If a robot's vertical arm overruns, something on the arm has to meet a shock absorber at each end. Use one design for both ends; that makes 300 a year.

The arm is a 45 mm square aluminium tube with solid corners 11 mm square. Datum: the middle of its side face; x forward, y out from the face, z up from the arm's foot. The absorbers stand along z at x -37.5, y 12.5, with 9 mm plungers. The lower piece is met from above at z 105, the upper one from below at z 1383. A rack covers part of the face from z 120 to 1314.

Behind the arm, guide blocks pass close by; their sides lie at y -0.5. A hit takes 58 J over 12 mm, a mean of 4.8 kN.

The absorber lies 15 mm behind the arm's back, so the piece is a block on the side face with a nose that reaches 25 mm back. It is milled from 6061-T6, 70 x 50 x 19 mm, and is symmetrical top to bottom, so the same part faces up or down.

The nose is cut back 2 mm on its inner side and passes the guide blocks with 2.5 mm to spare. At its root, 17 mm thick and 50 mm high, the hit gives 4800 x 15 / 7083 = 10 N/mm².

The screws decide more than the block does. Four M5 at ±16 mm reach the tube's solid corners. The hit is 37.5 mm off their middle, so the worst one sees about 3 kN of shear, 210 N/mm² on its 14.2 mm² stress area. That is fair for a rare overrun. Their heads are sunk 9 mm.

The part in FreeCAD (millimetres):

```python
"""Stop dog. Lies on the far side of the arm and reaches back to a shock absorber.
Drawn with the arm's face at y = 0, the block toward -y and its own mid-height at z = 0; turn it 180 degrees about x to fit it to the arm."""

import FreeCAD as App
import Part
from FreeCAD import Vector

FAR = Vector(0, 1, 0)


def both(size):
    return -size, size


CLEAR = {3: 3.4, 4: 4.5, 5: 5.5, 6: 6.6, 8: 9}
HEAD_ROOM = {4: 8, 5: 10, 6: 11, 8: 15}
ARM_W = 45
ARM_HOLE = 16
DOG_H = 50
DOG_T = 19
DOG_REACH = 25
DOG_SCREWS = [Vector(x, 0, z) for x in both(ARM_HOLE) for z in both(16)]


def moved(points, x=0, y=0, z=0):
    return [p + Vector(x, y, z) for p in points]


def drill(shape, points, way, d, depth):
    return shape.cut([Part.makeCylinder(d / 2, depth, p, way) for p in points])


def counterbore(shape, points, way, d, depth, through):
    shape = drill(shape, points, way, CLEAR[d], through)
    return drill(shape, points, way, HEAD_ROOM[d], depth)


w = ARM_W / 2
outline = [(w, 0), (w, -DOG_T), (-w - DOG_REACH, -DOG_T), (-w - DOG_REACH, -2), (-w, -2), (-w, 0)]
points = [Vector(x, y, -DOG_H / 2) for x, y in outline]
dog = Part.Face(Part.makePolygon(points + points[:1])).extrude(Vector(0, 0, DOG_H))
dog = counterbore(dog, moved(DOG_SCREWS, y=-DOG_T), FAR, 5, 9, DOG_T)

result = dog.removeSplitter()
Part.show(result)
```
